Please design the support that sets a belt idler at its working height in a small laser engraver, one per machine.

The datum is the top of a flat steel plate, with the idler's axis upright. The idler's lower face must be 5.7 mm above the plate. An M3 screw runs down through idler, support and plate to a nut. The idler's inner ring is 5.5 mm across at its face. The turning flange round it starts 0.05 mm outside the ring, is 18 mm across and lies level with that face, so it mustn't be touched. The belt pulls sideways with up to 90 N, 10 mm above the plate. A screw boss beside the idler leaves a radius of 9.5 mm round the axis.

The screw is tightened hard, and the height must not settle afterwards.

A hard-tightened stack that mustn't settle calls for metal. Aluminium 6061 turns quickly from bar, and this is a plain round piece 5.7 mm long.

The body is 10 mm across, because its foot has to keep the idler upright. The belt's 90 N at 10 mm is 900 N mm, and over a 5 mm radius that's 180 N of prying, which a tightened M3 screw covers easily.

The upper end can't keep that width, as the idler's flange turns level with the ring. So the post ends in a nose 5 mm across and 0.5 mm high, smaller than the inner ring, and then widens in a cone to the full body 2 mm below the top. The bore is 3.2 mm, close on the screw so that the idler stays on its axis, with a 0.3 mm chamfer at the foot and one of 0.1 mm at the nose. Anodising finishes it.

A nose as wide as the ring could touch the flange. The bore lets the post sit 0.1 mm to one side of the screw, so such a nose can stand out 0.1 mm past the ring, and the flange starts 0.05 mm out. At 5 mm across, the nose lies 0.25 mm inside the ring all round, which is more than the post can shift. The bore's upper chamfer is kept to 0.1 mm, because the smaller nose has little face to spare. That leaves 10.6 mm² of face, or about 190 MPa under a screw tightened to 2 kN. The belt's 90 N pulls 4.3 mm above the nose, and its 387 N mm adds about 40 MPa at the nose's edge. The peak of about 230 MPa is only just below the 240 MPa at which 6061-T6 yields, so the screw mustn't be tightened beyond 2 kN.

CAD program (CadQuery, mm):

```python
"""Y idler post."""

import cadquery as cq

CLOSE_M3 = 3.2
EDGE_BREAK = 0.3
NOSE_BREAK = 0.1  # small, to keep the nose's bearing face
IDLER_W = 8.6
IDLER_CORE_D = 5.5
NOSE_INSET = 0.25  # keeps the nose off the turning flange when the post sits to one side of its screw
POST_D = 10
ARM_W = 20


def post_nose(d):
    return [(d / 2, 0), (d / 2, -0.5), (POST_D / 2, -2)]


Y_POST_L = (ARM_W - IDLER_W) / 2
length = Y_POST_L
bore = CLOSE_M3
nose_d = IDLER_CORE_D - 2 * NOSE_INSET

piece = (
    cq.Workplane("XZ")
    .polyline([(bore / 2, length), *((r, length + z) for r, z in post_nose(nose_d)), (POST_D / 2, 0), (bore / 2, 0)])
    .close()
    .revolve(360, (0, 0), (0, 1))
)
for end, size in (("<Z", EDGE_BREAK), (">Z", NOSE_BREAK)):  # the bore's edge at the foot, then at the nose
    piece = piece.faces(end).edges(cq.selectors.RadiusNthSelector(0)).chamfer(size)

result = piece
```
